Each rotor of our spreading drone has two folding blades, held between a pair of these pieces, one below the blade roots and one above. Design one that serves in both places; we need 320,000 a year.

Take the rotor axis as datum. A hub collar passes through both pieces; it tapers from 42.4 mm at the lower one to 41.6 mm. The blades pivot on M8 screws 42 mm either side of the axis, with friction washers of 32 mm diameter that must be fully backed. At 2,000 rpm each blade pulls outward with about 4 kN, shared between the two pieces. Expect rain and fertiliser dust.

The two blade pulls oppose each other, so the piece is a flat tie between two screws with a hole for the collar. Flat and alike above and below, it suits a compound die that pierces and blanks in one stroke, which also fixes the holes to each other.

I use 4 mm of 7075-T6, anodised against fertiliser. The collar hole is 42.7 mm, clear of the collar's wide end, and the screw holes are 8.2 mm.

The outline is widest at the middle, about 61 mm, which leaves 9.2 mm of metal on each side of the big hole. There 2,000 N / (2 x 9.2 x 4 mm²) = 27 MPa. Bearing pressure at a screw is 2,000 / (8.2 x 4) = 61 MPa. The ends run 19 mm past the screws, so they back the 32 mm washers fully. Corners have an 18 mm radius.

The model, in CadQuery:

```python
"""Clamp plate."""

import cadquery as cq

SIDES = (1, -1)
COLLAR_D = 42
PLATE_T = 4
PLATE_END = 19
PIVOT_R = 42

PIVOTS = [(s * PIVOT_R, 0) for s in SIDES]
PLATE_OUTLINE = [(PIVOT_R + PLATE_END, -17), (PIVOT_R + PLATE_END, 17), (0, 31), (-PIVOT_R - PLATE_END, 17), (-PIVOT_R - PLATE_END, -17), (0, -31)]
PLATE_CORNER, PLATE_BORE = 18, COLLAR_D + 0.7

plate = (
    cq.Workplane("XY")
    .polyline(PLATE_OUTLINE)
    .close()
    .extrude(PLATE_T)
    .edges("|Z")
    .fillet(PLATE_CORNER)
    .faces(">Z")
    .workplane(origin=(0, 0, PLATE_T))
    .hole(PLATE_BORE)
    .pushPoints(PIVOTS)
    .hole(8.2)
)

result = plate
```
